In a two-finger gripper, one gear on the motor's shaft moves both fingers in opposite directions.

- Datum: the shaft's axis and the mounting plate's top.
- Two toothed racks run on opposite sides of the axis: module 1, 20° pressure angle, pitch lines 9 mm from the axis. They lie from 10 to 16 mm above the plate.
- The shaft is 6 mm across, with a flat 0.5 mm deep, and ends 16 mm above the plate.
- Below the racks, the finger slides come within 8 mm of the axis when the fingers are shut. Their tops carry the racks, 10 mm above the plate.
- The motor gives 1.3 N m, and 2.6 N m at peak. Each finger travels 40 mm.
- The gear must be removable from the shaft.
- Indoor use, lightly greased.

The need is 80 a year.

Pitch lines 9 mm from the axis and module 1 give 18 teeth. At a 20° pressure angle this is just enough to avoid undercut. A finger's 40 mm of travel takes 40 / 9 rad, or 255° of turn.

The teeth's tips reach 10 mm from the axis, 2 mm over the shut slides. Teeth as wide as the racks would be level with the slides' tops, and would rub or jam there over the last 2 mm of closing. So they start 0.5 mm higher, 10.5 mm above the plate, and are 5.5 mm wide. At peak torque each rack takes 2.6 / (2 × 0.009) = 144 N. With a form factor of 0.31, the tooth root sees 144 / (5.5 × 1 × 0.31) = 84 MPa. Steel C45 bears that without hardening. The blank is turned and the teeth are hobbed, with 0.1 mm of play.

A hub below the teeth holds the gear on the shaft. It is 14 mm across, so it passes the slides with 1 mm to spare, and 9.5 mm long, which leaves 1 mm over the plate. Its 4 mm wall has thread enough for an M4 set screw, which presses on the shaft's flat and can be loosened.

The model, in build123d:

```python
"""Pinion. The shaft's axis is z, and the mounting plate's top lies at z = 43."""

import math
from collections import namedtuple
from build123d import *

LEAD_IN, EDGE = 0.5, 0.3
REAMED_OFF = 0.25
REAMER_ROOM = 1.5
RAIL_PLATE_Z = 39
RAIL_PLATE_T = 4
CARRIAGE = (20, 39.9, 10)
RAIL_Z = RAIL_PLATE_Z + RAIL_PLATE_T
RACK_Z = RAIL_Z + CARRIAGE[2]
RACK_T = 6
MODULE, PINION_TEETH, PINION_HUB, MOTOR_SHAFT = 1, 18, 14, 6
PINION_R = MODULE * PINION_TEETH / 2
TEETH_RISE = 0.5  # the teeth start so far over the slides' tops, which their tips overlap when the fingers are shut
PITCH = {2.5: 0.45, 3: 0.5, 4: 0.7, 5: 0.8, 6: 1, 8: 1.25, 12: 1.75, 16: 1.5, 20: 1.5, 22: 1.5}
Drilling = namedtuple("Drilling", "at along d depth kind sink", defaults=("drill", 0))  # kind: drill, ream, matched (reamed together with its mates), pin (reamed blind), tap, blind (tapped) or flat (counterbore)


def polar(r, angle, z=0):
    return Vector(r * math.cos(math.radians(angle)), r * math.sin(math.radians(angle)), z)


def drilled(points, along, d, depth, kind="drill", sink=0):
    return [Drilling(Vector(p), Vector(along), d, depth, kind, sink) for p in points]


def outline(points, plane=Plane.XY):
    return Face(Wire.make_polygon([plane.from_local_coords(tuple(p)) for p in points]))


def cutters(holes):
    """What drill, tap and countersink take out."""
    out = []
    for h in holes:
        r, over = h.d / 2, 1
        side = [(h.sink / 2 + over, -over), (r, h.sink / 2 - r)] if h.sink else [(r, -over)]
        if h.kind in ("blind", "pin"):
            core, deep = ((h.d - PITCH[h.d]) / 2, h.depth + 3 * PITCH[h.d]) if h.kind == "blind" else ((h.d - REAMED_OFF) / 2, h.depth + REAMER_ROOM)
            side += [(r, h.depth), (core, h.depth), (core, deep), (0, deep + 0.6 * core)]
        else:
            side += [(r, h.depth), (0, h.depth)]
        out.append(Plane(h.at, z_dir=h.along).location * Solid.revolve(outline([(0, -over), *side], Plane.XZ), 360, Axis.Z))
    return out


def stepped(top, steps, inside=False):
    """One side of a turned piece, (r, z) from the top down, from steps of (diameter, where it ends). Every outer corner has a lead-in."""
    points, z = [], top
    for d, end in steps:
        points, z = points + [(d / 2, z), (d / 2, end)], end
    out, sign = [], -1 if inside else 1
    for k, (r, z) in enumerate(points):
        beside = k + (1 if k % 2 else -1)
        drop = sign * (r - points[beside][0]) if 0 <= beside < len(points) else 1
        size = LEAD_IN if r > 15 else EDGE
        pair = [(r - sign * size, z), (r, z + (size if k % 2 else -size))]
        out += pair[::-1 if k % 2 else 1] if drop > size else [(r, z)]
    return out


def half_section(profile):
    return outline(profile[0] + profile[1][::-1], Plane.XZ)


PINION_PROFILE = ([(PINION_R + MODULE, RACK_Z + RACK_T), (PINION_R + MODULE, RACK_Z + TEETH_RISE), (PINION_HUB / 2, RACK_Z + TEETH_RISE), *stepped(RACK_Z, [(PINION_HUB, RAIL_Z + 1)])[2:]],
                  [(MOTOR_SHAFT / 2, RACK_Z + RACK_T), *stepped(RACK_Z, [(MOTOR_SHAFT, RAIL_Z + 1)], inside=True)[2:]])
PINION_HOLES = drilled([(PINION_HUB / 2, 0, RAIL_Z + 5.5)], (-1, 0, 0), 4, 5, "tap")

base = PINION_R * math.cos(math.radians(20))
involute = lambda r: math.tan(math.acos(min(base / r, 1))) - math.acos(min(base / r, 1))
flank = [(r, math.degrees((math.pi * MODULE / 2 - 0.1) / (2 * PINION_R) + involute(PINION_R) - involute(r)))
         for r in (PINION_R - 1.25 * MODULE, base, PINION_R - 0.25 * MODULE, PINION_R, PINION_R + MODULE / 2, PINION_R + MODULE)]
tooth = [(r, -a) for r, a in flank] + flank[::-1]
with BuildPart() as pinion:
    revolve(half_section(PINION_PROFILE))
    with BuildSketch(Plane.XY.offset(RACK_Z)):
        Circle(PINION_R + 2 * MODULE)
        Polygon(*(polar(r, a + 360 * k / PINION_TEETH) for k in range(PINION_TEETH) for r, a in tooth), align=None, mode=Mode.SUBTRACT)
    extrude(amount=RACK_T, mode=Mode.SUBTRACT)
    add(cutters(PINION_HOLES), mode=Mode.SUBTRACT)

result = pinion.part
```
